A mobile robot has a thin plastic skirt that hangs close to its driven wheels. This part keeps a kick from pressing the skirt's lower edge into a tyre. There is one before and one behind each wheel, 160 a year.

Heights are from the floor, x from the robot's centre line, y from the wheel's axle.
- Chassis wall: upright 5 mm S235 plate, outer face at x = 195. It is flat from a height of 26 mm up, and bends in to the chassis floor below that; at the height of this part it ends at y = 138. It is painted after this part is on.
- Skirt: inner face at x = 272.2 at a height of 31 mm, leaning inward by 3 degrees as it rises.
- The skirt hangs free in normal running, and may give by 2 mm at most before it is stopped.
- Room: y from 90 to 150, heights from 16 to 33 mm. A suspension arm moves above, and a castor swings beyond.
- Load: a push of 100 N on the skirt, straight inward.
- Indoors, on dusty floors.

The push runs straight from the skirt to the chassis wall, so a flat strut lying level is enough. It is laser cut from 5 mm S235, the same plate as the wall, and welded to it before painting.

It is 40 mm wide and 75.7 mm long. With its top face 31 mm above the floor, its end stands 1.5 mm from the skirt, measured square to the skirt. That leaves the skirt free, and stops it within the 2 mm allowed.

A push of 100 N gives 100 / (40 × 5) = 0.5 MPa, so strength does not set the section. The width spreads the contact along the plastic, and the two outer corners are rounded to 5 mm so that they don't dig in. There are no bends, holes or threads, and nothing to mask when the chassis is painted.

The model, in build123d:

```python
"""Skirt stay. x runs from the robot's centre line and z from the floor; y = 0 is the stay's middle, 115 from the wheel's axle."""

import math
from build123d import *

CLEARANCE = 16                          # under the chassis and the skirt
PLATE = 5
CORE_X = 195
SKIRT_W = 552
SKIRT_DRAFT = 3
SKIRT_T = 3
SKIRT_PLAY = 1.5
STAY_W = 40
STAY_Z = CLEARANCE + 2 * PLATE


def block(x0, x1, y0, y1, z0, z1, mode=Mode.ADD):
    with Locations(((x0 + x1) / 2, (y0 + y1) / 2, (z0 + z1) / 2)):
        Box(abs(x1 - x0), abs(y1 - y0), abs(z1 - z0), mode=mode)


LEAN = math.tan(math.radians(SKIRT_DRAFT))


def on_skirt(half, z, inset=0):
    """How far out the skirt's face stands at height z."""
    return half - (z - CLEARANCE) * LEAN - inset * math.hypot(1, LEAN)


with BuildPart() as part:
    block(CORE_X, on_skirt(SKIRT_W / 2, STAY_Z + PLATE, SKIRT_T + SKIRT_PLAY), -STAY_W / 2, STAY_W / 2, STAY_Z, STAY_Z + PLATE)
    fillet(part.edges().filter_by(Axis.Z).group_by(Axis.X)[-1], PLATE)

result = part.part
```
